The lower arm links a welding robot's shoulder and elbow, whose parallel axes are 640 mm apart, and 2,000 are needed a year. Both reducers screw to one plane on its inner side: the shoulder's has a 159 mm flange, a 134 mm body reaching 26 mm into the arm and sixteen M6 on 147 mm; the elbow's has 133, 112 and 25 mm, and sixteen M5 on 123 mm; both need a grease outlet at the inner end. Peak torques are 1029 and 612 N m, and every kilogram loads the shoulder. Two cable brackets, each on two M6 screws 20 mm apart, sit on its back, each pair of screws centred 222 and 565 mm above the shoulder. It must stop a 28 mm buffer 98 mm from the shoulder axis at 90° and 213° up from forward, and a 24 mm one 83 mm from the elbow axis at 261° and 307°. These buffers reach 22 and 16 mm past the reducers' plane.

Low mass and stiffness in bending and twist call for a closed box. A356, sand-cast round one core, gives that in one piece. A welded box would still need thick rings for the reducers.

The cheeks are 7 mm thick, but only about 4 mm in the dish round the 42 mm opening near the top. Near the elbow the section is about 134 × 68 mm, and even the full 1029 N m gives only about 11 MPa there, a little more for the rounded corners. Stiffness and casting set the walls, not strength.

The core is held through three openings in the inner side, later milled to 48 mm, and a 42 mm one near the top of the outer side. Both reducer seats are milled in one set-up, which keeps the two axes parallel.

Lugs for the buffers and pads for the cable brackets are cast on. The grease outlets run through the back of each boss, at the end of the reducer's body, where the hole is left partly open.

CAD program (FreeCAD, mm):

```python
"""Lower arm.

The origin lies on the shoulder axis, 85 mm from the reducers' plane, on the reducers' side of it. x points forward, y from the outer side to the inner one, and z up to the elbow. J2 is the shoulder and J3 the elbow.
"""

import math
import FreeCAD as App
import Part
from FreeCAD import Vector

X, Y, Z = Vector(1, 0, 0), Vector(0, 1, 0), Vector(0, 0, 1)


def place(x=0, y=0, z=0, axis=Z, angle=0):
    return App.Placement(Vector(x, y, z), App.Rotation(axis, angle))


LEAD_IN = 0.5  # chamfer on every bore
METRIC = {5: (0.8, 4.2), 6: (1, 5)}  # pitch and core diameter
SIDE = place(axis=X, angle=90)  # z to the robot's right, y up
AHEAD = place(axis=Vector(1, 1, 1), angle=120)  # z forward, y up
FLIP = place(axis=X, angle=180)


def polar(radius, angle, about=(0, 0)):
    return about[0] + radius * math.cos(math.radians(angle)), about[1] + radius * math.sin(math.radians(angle))


def circle_of(d, count):
    return [polar(d / 2, 360 * k / count) for k in range(count)]


ARM_LENGTH = 640
J2_RANGE = (-90, 145)
J3_RANGE = (-222, 90)
OVERRUN = 1
J2_OUT = SIDE
J3 = place(0, 0, ARM_LENGTH) * SIDE
# place, flange, body, case circle, flange face, end; diameter and length of the case screws
REDUCERS = [(J2_OUT, 159, 134, 147, 68, 109, 6, 30), (J3, 133, 112, 123, 70, 108, 5, 25)]
SMALL_BUFFER, LARGE_BUFFER = 24, 28  # sleeves on the stop pins
STOCK = 2.5
J2_STOP_AT, J3_STOP_AT = (98, -56), (83, 38)  # radius and angle of the stop pins in turret and elbow housing
ARM_FACE, ARM_PARTING, ARM_WALL, ARM_INNER = 85, -132, 7, -116
ARM_OUTLINE = [(-86, -12, 12, -139, -126), (-80, -34, 34, -148, -120), (-64, -59, 59, -159, -117), (-38, -79, 79, -170, ARM_INNER),
               (0, -88, 87, -182, ARM_INNER), (60, -94, 70, -194, ARM_INNER), (150, -110, 37, -197, ARM_INNER), (270, -123, 13, -195, ARM_INNER),
               (390, -122, 12, -192, ARM_INNER), (480, -108, 25, -189, ARM_INNER), (560, -86, 48, -184, ARM_INNER), (640, -72, 72, -172, ARM_INNER),
               (672, -65, 65, -163, ARM_INNER), (695, -48, 48, -154, -118), (707, -28, 28, -147, -121), (712, -10, 10, -139, -126)]
ARM_ROOM = [(x, a + ARM_WALL + 1, b - ARM_WALL - 1, outer + ARM_WALL, inner - ARM_WALL) for x, a, b, outer, inner in ARM_OUTLINE[3:-3]]
ARM_BOSSES = ((0, 163), (ARM_LENGTH, 136))
CORE_HOLES, CORE_HOLE_D = [(-38, 146), (-55, 307), (-43, 468)], 48
ARM_CREASE = [(-16, -22), (46, -26), (40, 40), (-30, 40)]  # a flat on the cheek over J2
TOP_HOLE, TOP_HOLE_D = (4, 658), 42
TOP_DISH, TOP_DISH_AT = [(0, -2.5), (23, -2.5), (48, 5), (0, 5)], SIDE * place(*TOP_HOLE, 167.5, X, -16)  # round that hole, square to the cheek
PAD_PLACES = ((-125, 238, -5), (-86, 581, 14))
CLAMP_PADS = [place(x, ARM_PARTING, z, Y, slant) * place(angle=180) * AHEAD for x, z, slant in PAD_PLACES]
J2_ENDS = J2_STOP_AT[1] + J2_RANGE[0] - OVERRUN, J2_STOP_AT[1] + J2_RANGE[1] + OVERRUN
STOP_LUGS = [(J2_OUT, J2_STOP_AT[0], LARGE_BUFFER, J2_ENDS[0] - 44, J2_ENDS[0]), (J2_OUT, J2_STOP_AT[0], LARGE_BUFFER, J2_ENDS[1], J2_ENDS[1] + 44),
             (J3, J3_STOP_AT[0], SMALL_BUFFER, J3_STOP_AT[1] - J3_RANGE[0] + OVERRUN, J3_STOP_AT[1] - J3_RANGE[1] - OVERRUN)]


def turn(outline, at):
    """Revolves a half section of points (r, z) about z of that place."""
    points = [Vector(r, 0, z) for r, z in outline]
    half = Part.Face(Part.makePolygon(points + points[:1]))
    return half.revolve(Vector(0, 0, 0), Z, 360).transformed(at.toMatrix())


def rod(d, z0, z1, at, x=0, y=0):
    return Part.makeCylinder(d / 2, abs(z1 - z0), Vector(x, y, min(z0, z1))).transformed(at.toMatrix())


def box(x0, y0, x1, y1):
    return [(x0, y0), (x1, y0), (x1, y1), (x0, y1)]


def polygon(points, corner, z, inset=0):
    """A polygon with round corners at height z, drawn in by inset on every side."""
    tips = [Vector(x, y, z) for x, y in points]
    arcs = []
    for before, tip, after in zip(tips[-1:] + tips[:-1], tips, tips[1:] + tips[:1]):
        u, w = (before - tip).normalize(), (after - tip).normalize()
        sine = u.cross(w).Length
        centre = tip + (u + w) * (corner / sine)
        run = corner * (1 + u.dot(w)) / sine
        spokes = [tip + u * run - centre, (tip - centre).normalize() * corner, tip + w * run - centre]
        arcs.append([centre + spoke * (1 - inset / corner) for spoke in spokes])
    edges = []
    for arc, following in zip(arcs, arcs[1:] + arcs[:1]):
        edges.append(Part.Arc(*arc).toShape())
        edges.append(Part.LineSegment(arc[2], following[0]).toShape())
    return Part.Wire(edges)


def blend(wires, at):
    """Straight walls through the outlines."""
    return Part.makeLoft(wires, True, True).transformed(at.toMatrix())


DRAFT = math.tan(math.radians(2))


def boss(d, z0, z1, at):
    """A drafted round that has diameter d at z1 and grows toward z0."""
    return turn([(0, z0), (d / 2 + abs(z1 - z0) * DRAFT, z0), (d / 2, z1), (0, z1)], at)


def spline(points, start, end):
    """A smooth cubic through points at even parameters, with the given derivatives at its ends."""
    last = len(points) - 1
    slopes = [start] + [Vector(0, 0, 0)] * (last - 1) + [end]
    for _ in range(30):
        for k in range(1, last):
            slopes[k] = ((points[k + 1] - points[k - 1]) * 3 - slopes[k - 1] - slopes[k + 1]) * 0.25
    poles = [points[0], points[0] + start * (1 / 3)]
    for k in range(1, last):
        poles.append((points[k] + slopes[k] * (1 / 3)) * 2 - (points[k + 1] - slopes[k + 1] * (1 / 3)))
    poles += [points[-1] - end * (1 / 3), points[-1]]
    curve = Part.BSplineCurve()
    curve.buildFromPolesMultsKnots(poles, [4] + [1] * (last - 1) + [4], [float(k) for k in range(last + 1)], False, 3)
    return curve.toShape()


def section(x, y0, y1, z0, z1, n, mid, slope):
    """The outline at height x: y0 to y1 wide at mid, z0 to z1 from the outer side to the inner one. n (above, below): 2 is an ellipse, 6 nearly square. Both halves lean in from mid by slope, the draft."""
    y, half, edges = (y0 + y1) / 2, (y1 - y0) / 2, []
    for high, power in zip((z1 - mid, z0 - mid), n):
        lean = min(slope * abs(high), 0.6 * half)
        turns = [k * math.pi / 400 for k in range(401)]
        rise = [abs(math.sin(t)) ** (2 / power) if 0 < k < 400 else 0 for k, t in enumerate(turns)]
        fine = [Vector(y + (half - lean * r) * math.copysign(abs(math.cos(t)) ** (2 / power), math.cos(t)), mid + high * r, x) for t, r in zip(turns, rise)]
        run = [0]
        for a, b in zip(fine, fine[1:]):
            run.append(run[-1] + (b - a).Length)
        points = [fine[0]]
        for k in range(1, 12):
            s = run[-1] * k / 12
            i = sum(r <= s for r in run) - 1
            points.append(fine[i] + (fine[i + 1] - fine[i]) * ((s - run[i]) / (run[i + 1] - run[i])))
        points.append(fine[-1])
        start, end = [Vector(-lean, way * high, 0).normalize() * (run[-1] / 12) for way in (1, -1)]
        edges.append(spline(points, start, end))
    return Part.Wire(edges)


def even(rows):
    """Rows at even steps, on curves that pass through the given ones and never overshoot them."""
    gaps = [math.hypot(b[0] - a[0], max(abs(v - u) for u, v in zip(a[1:], b[1:]))) for a, b in zip(rows, rows[1:])]
    rates = [[(v - u) / h for u, v in zip(a, b)] for a, b, h in zip(rows, rows[1:], gaps)]
    slopes = [rates[0], *([2 * p * q / (p + q) if p * q > 0 else 0 for p, q in zip(a, b)] for a, b in zip(rates, rates[1:])), rates[-1]]
    out, count = [], min(max(round(sum(gaps) / 15), 14), 50)
    for i in range(count):
        s, k = i * sum(gaps) / (count - 1), 0
        while k < len(gaps) - 1 and s > gaps[k]:
            s, k = s - gaps[k], k + 1
        t, h = s / gaps[k], gaps[k]
        out.append([(1 + 2 * t) * (1 - t) ** 2 * a + t * (1 - t) ** 2 * h * p + t * t * (3 - 2 * t) * b + t * t * (t - 1) * h * q
                    for a, b, p, q in zip(rows[k], rows[k + 1], slopes[k], slopes[k + 1])])
    return out


def sculpt(rows, n, mid):
    """A smooth upright body through rows (x, y0, y1, z0, z1): rows run up; across them forward, then to the left."""
    rows = even(rows)
    near = [(rows[max(k - 1, 0)], rows[min(k + 1, len(rows) - 1)]) for k in range(len(rows))]
    steep = [min(math.hypot(1, max(abs(b[1] - a[1]), abs(b[2] - a[2])) / (b[0] - a[0])), 4) for a, b in near]
    return Part.makeLoft([section(*r, n, mid, DRAFT * s) for r, s in zip(rows, steep)], True, False, False, 8)


def bore(d, mouth, end, at, above=4):
    """A bore with its lead-in; above is how far stock may stand over the mouth."""
    r = d / 2
    return turn([(0, mouth - above), (r + LEAD_IN, mouth - above), (r + LEAD_IN, mouth), (r, mouth + LEAD_IN), (r, end), (0, end)], at)


def tapped(d, length, grip, at):
    """A blind thread down from that place, for a screw of that length and grip."""
    pitch, core = METRIC[d][0], METRIC[d][1] / 2
    thread = math.ceil(length - grip + 1.5 * pitch)
    drilled = thread + math.ceil(2 * pitch)
    return turn([(0, 0), (d / 2, 0), (d / 2, -thread), (core, -thread), (core, -drilled), (0, -drilled - 0.36 * core)], at)


def lower_arm_skin():
    skin = sculpt(ARM_OUTLINE, (8, 4), ARM_PARTING)
    for z, d in ARM_BOSSES:
        skin = skin.fuse(boss(d, -ARM_PARTING - 2, ARM_FACE - STOCK, place(0, 0, z) * SIDE * place(angle=-90 if z else 90)))
    skin = skin.fuse(blend([polygon(ARM_CREASE, 8, 150), polygon([(0.9 * x + 1, 0.9 * z) for x, z in ARM_CREASE], 8, 181)], SIDE))
    skin = skin.cut(turn(TOP_DISH, TOP_DISH_AT))
    for at in CLAMP_PADS:
        skin = skin.fuse(blend([polygon(box(-14, -44, 20, 30), 6, -10), polygon(box(-11, -38, 13, 24), 5, 2)], at))
    for at, radius, buffer, start, end in STOP_LUGS:
        corners = [polar(buffer / 2, angle + side * 90, polar(radius + out, angle)) for angle, side, out in ((start, 1, -22), (start, 1, 9), (end, -1, 9), (end, -1, -22))]
        length = -ARM_PARTING - ARM_FACE - 2
        skin = skin.fuse(blend([polygon(corners, 5, -ARM_PARTING - length, length * DRAFT),
                                polygon(corners, 5, -ARM_PARTING),
                                polygon(corners, 5, -ARM_PARTING + 6, 6 * math.tan(math.radians(25)))], at))
    return skin.removeSplitter()


def lower_arm_room():
    room = sculpt(ARM_ROOM, (6, 4), ARM_PARTING - 2)
    for x, z in CORE_HOLES:
        room = room.fuse(rod(CORE_HOLE_D - 5, 112, 140, SIDE, x, z))
    return room.fuse(rod(TOP_HOLE_D, 140, 182, SIDE, *TOP_HOLE)).removeSplitter()


arm = lower_arm_skin().cut(lower_arm_room())

# milled faces and bores
for at, flange, body, case_circle, flange_face, end, d, length in REDUCERS:
    arm = arm.cut(rod(flange + 16, ARM_FACE, ARM_FACE - 4, at))
    arm = arm.cut(bore(body, ARM_FACE, end + 6, at))
for x, z in CORE_HOLES:
    arm = arm.cut(rod(56, 117, 114, J2_OUT, x, z))
    arm = arm.cut(bore(CORE_HOLE_D, 117, 127, J2_OUT * place(x, z), 1))
for pad in CLAMP_PADS:
    face = Part.Face(polygon(box(-30, -52, 30, 40), 11, 0))
    arm = arm.cut(face.extrude(Vector(0, 0, 5)).transformed(pad.toMatrix()))

# case screws
for at, flange, body, case_circle, flange_face, end, d, length in REDUCERS:
    arm = arm.cut([tapped(d, length, ARM_FACE - flange_face, at * place(x, y, ARM_FACE) * FLIP) for x, y in circle_of(case_circle, 16)])

# stand screws, right through the pads
for pad in CLAMP_PADS:
    arm = arm.cut([rod(6, 0, -16, pad, 0, y) for y in (-6, -26)])

# a grease plug's thread and spot face
for at, flange, body, case_circle, flange_face, end, d, length in REDUCERS:
    outlet = at * place(angle=-PAD_PLACES[1][2]) * place(-8 - body / 2, 0, end + 1.5, Y, -90) * place(0, 0, 0.5)
    arm = arm.cut(rod(8, 0, -9, outlet))
    arm = arm.cut(rod(15, 0, 13, outlet))

result = arm
Part.show(result)
```
